We need a scale that shows how far a slide has moved sideways on a microscope stage, readable to 0.1 mm together with a vernier that already exists.

The scale lies on a flat rail along the rear of the stage. The rail is 6.2 mm deep from front to back and over 100 mm long. The slide holder moves along the rail's front edge, with a gap of 0.5 mm. The holder's top is 0.8 mm higher than the rail.

The vernier is engraved in the holder's rear edge: eleven lines, 0.9 mm apart, running to the right from its zero. That zero travels from 37.5 mm left of the light axis to 37.5 mm right of it.

Nothing loads the scale, but it is wiped every day with 70% ethanol and its lines must stay legible. Output is 2,000 instruments a year, with one scale each.

The vernier's zero travels 75 mm and its last line stands 9 mm further on, so lines are needed up to 84 mm. I engrave 0 to 85 mm, one every millimetre, and leave 2 mm of plain strip at each end. The strip is 89 mm long.

It is 0.8 mm thick, exactly the step between rail and holder. Both sets of lines then lie at one height, and a reading does not change with the angle of view. A width of 5 mm fits the 6.2 mm rail.

The lines start at the front edge, next to the vernier. They are 2 mm long, every fifth one 3.5 mm, and 0.2 mm wide. At 0.3 mm deep they are not wiped away as print could be.

Without figures, the user would have to count up to 75 lines from the end to read a position. So every tenth line has its number, 0 to 80, engraved 2 mm high and just as deep. The numbers stand to the right of their lines, behind the short ones, where 3 mm of the width is free. Their strokes are straight and as wide as the lines. Two digits take 2.8 mm of the 4.8 mm before the next long line.

Stainless 304 sheet stands the ethanol uncoated. One laser cuts outline, lines and numbers. The strip has no holes: it is glued to the rail, since nothing pulls on it.

The model, in CadQuery:

```python
"""Carriage scale.

The origin is at the front end of the zero line, on the underside; x runs to the right, y to the rear.
On the rail, the zero line stands 37.5 mm left of the light axis.
"""

import cadquery as cq

SCALE_T = 0.8
SCALE_W = 5
SCALES = (85, 40)


def ticks(count, step):
    """Place and length of each tick of a scale."""
    return [(k * step, 2 if k % 5 else 3.5) for k in range(count + 1)]


length = SCALES[0]

strip = cq.Workplane("XY", origin=(-2, 0, 0)).box(length + 4, SCALE_W, SCALE_T, centered=False)

for size in (2, 3.5):
    strip = (
        strip.faces(">Z")
        .workplane(origin=(0, 0, SCALE_T))
        .pushPoints([(u, 0) for u, long in ticks(length, 1) if long == size])
        .rect(0.2, 2 * size)
        .cutBlind(-0.3)
    )

# Strokes of a digit 1.2 wide and 2 high: middle, from its lower left corner, then size, and the digits that have the stroke
STROKES = [
    (0.6, 1.9, 1.2, 0.2, "0235678"),
    (0.6, 1, 1.2, 0.2, "234568"),
    (0.6, 0.1, 1.2, 0.2, "023568"),
    (0.1, 1.5, 0.2, 1, "04568"),
    (1.1, 1.5, 0.2, 1, "0123478"),
    (0.1, 0.5, 0.2, 1, "0268"),
    (1.1, 0.5, 0.2, 1, "01345678"),
]

# Every tenth line has its number to its right, behind the short lines
for x, y, wide, high, digits in STROKES:
    strip = (
        strip.faces(">Z")
        .workplane(origin=(0, 0, SCALE_T))
        .pushPoints([(u + 0.6 + 1.6 * k + x, 2.5 + y) for u in range(0, length, 10) for k, digit in enumerate(str(u)) if digit in digits])
        .rect(wide, high)
        .cutBlind(-0.3)
    )

result = strip
```
